Needed: 400 a year, two for each robot. The part stiffens the corner between a horizontal plate, 400 mm long, and an upright plate at its end, which carries a moving vertical axis.

Interfaces, from the inner corner between the plates:
- Horizontal plate: sunk holes for M6 screws from below, at 30, 130, 230 and 330 mm from the corner. The screws enter the part by 10.5 mm.
- Upright plate: sunk holes for M6 screws from outside, 25 and 65 mm up. These also enter by 10.5 mm.
- Both rows lie in one upright plane.

When the vertical axis hits its stop, the upright plate tries to tip with 80 N·m on each part. Stiffness matters more than strength, and so does mass.

A triangular web is stiff where the moment is and light where it fades. The rib is 80 mm high at the upright plate, stays so for 50 mm, then slopes to 12 mm at its far end, 400 mm away. At the last screw, 330 mm out, it is still 25 mm high, enough for a blind thread.

It is 12 mm thick because M6 threads enter its edges: 3 mm of metal stays on each side. The threads are 12 mm deep.

With the lower corner as pivot, 80 N·m pulls the upper end screw with 80,000 x 65 / (25² + 65²) = 1,070 N. At the end the web sees 80,000 / 12,800 = 6 MPa, so stiffness has set its height.

The blank is laser-cut from 6061-T6 plate. Its edges are then milled square, since two of them are joint faces, tapped in a jig and anodised. The screws alone locate it.

CAD program (build123d, mm):

```python
"""Rib, lying on its side: the inner corner is at the origin, x runs along the horizontal plate and y up the upright one."""

from build123d import *

PITCH = {3: 0.5, 4: 0.7, 5: 0.8, 6: 1.0}
TAP_DRILL = {3: 2.5, 4: 3.3, 5: 4.2, 6: 5.0}
RUN_OUT = 1.6  # pitches of plain hole under a blind thread
RIB_H = 80
RIB_TOE = 12
FLOOR_L = 400
RIB_T = 12
RIB_FLAT = 50
RIB_SCREWS = (30, 130, 230, 330)
RIB_TIP_SCREWS = (25, 65)
BRACKET_THREAD = 12
MINUS_X = (-1, 0, 0)
MINUS_Y = (0, -1, 0)


def facing(way, points):
    """Places whose z points that way."""
    return [Location(Plane(origin=p, z_dir=way)) for p in points]


def drill_depth(d, thread):
    return thread + RUN_OUT * PITCH[d]


class Bore(BasePartObject):
    """A hole down from each place, in steps of (diameter, depth), with a chamfer at its mouth if lead_in is given."""

    def __init__(self, *steps, lead_in=0):
        mouth = steps[0][0] / 2
        solids = [Solid.make_cylinder(d / 2, depth, Plane(origin=(0, 0, -depth))) for d, depth in steps]
        if lead_in:
            solids.append(Solid.make_cone(mouth, mouth + lead_in, lead_in, Plane(origin=(0, 0, -lead_in))))
        super().__init__(solids[0].fuse(*solids[1:]) if solids[1:] else solids[0], mode=Mode.SUBTRACT)


class TappedHole(Bore):
    """A blind metric thread with its tap-drill hole."""

    def __init__(self, d, thread):
        super().__init__((d, thread), (TAP_DRILL[d], drill_depth(d, thread)))


def rib_outline(stock=0):
    with BuildSketch() as outline:
        Polygon((0, 0), (FLOOR_L, 0), (FLOOR_L, RIB_TOE), (RIB_FLAT, RIB_H), (0, RIB_H), align=None)
        if stock:
            offset(amount=stock)
    return outline.sketch


with BuildPart() as rib:
    extrude(rib_outline(), RIB_T)
    with Locations(*facing(MINUS_Y, [(x, 0, RIB_T / 2) for x in RIB_SCREWS]), *facing(MINUS_X, [(0, h, RIB_T / 2) for h in RIB_TIP_SCREWS])):
        TappedHole(6, BRACKET_THREAD)

result = rib.part
```
